Two rotary lip seals, 12 x 22 x 6, stand one behind the other on an underwater shaft, and both open toward the water. A spacer between them has to leave a chamber for grease.

- Seat: 22 mm H8 and 14.5 mm deep from its floor at the water side; a disc closes the other end.
- The two seals may together be 0.4 mm wider than nominal, and the disc must still reach its shoulder.
- On its dry side the spacer meets the open rim of a seal, a ring 19 to 21 mm across. Nothing may touch the lip or spring inside that rim.
- Water at 3 bar pushes the outer seal against the spacer with 80 N.
- The shaft is 12 mm across and turns; the spacer stands still.
- 500 a year.

A plain ring is enough here, turned from 6061-T6 bar. It lies in grease behind the outer seal, and the load is small.

Nominal seals leave 14.5 - 12 = 2.5 mm of the seat. The ring is 2 mm wide, so 0.5 mm remains for seals at their widest and the disc still seats.

The outside is 21.9 mm, which slips into the 22 mm seat without a press. The bore is 18 mm: small enough to cover the whole 19 to 21 mm rim, large enough to stay off the lip. On that rim, 80 N over 63 mm² is 1.3 MPa.

Between bore and shaft there is 3 mm all round, which gives about 0.28 cm³ of grease. The edges are broken by 0.3 mm, so the ring enters easily and doesn't cut rubber.

CAD program (build123d, mm):

```python
"""Grease ring."""

from build123d import *

EDGE = 0.3  # broken edge
SLIP = 0.05  # play between ring and seat, on each side
SEAL_D = 22
GREASE_W, GREASE_BORE = 2, 18


def half_section(points):
    """The half section of a turned piece, from (diameter, z) corners."""
    with BuildSketch(Plane.XZ) as section:
        Polygon(*[(d / 2, z) for d, z in points], align=None)
    return section.sketch


def ring_line(bore, outside, width, edge=EDGE):
    """Corners of a plain ring with its four edges broken."""
    return [(bore + 2 * edge, 0), (outside - 2 * edge, 0), (outside, edge), (outside, width - edge),
            (outside - 2 * edge, width), (bore + 2 * edge, width), (bore, width - edge), (bore, edge)]


GREASE_D = SEAL_D - 2 * SLIP

with BuildPart() as ring:
    revolve(half_section(ring_line(GREASE_BORE, GREASE_D, GREASE_W)), Axis.Z)

result = ring.part
```
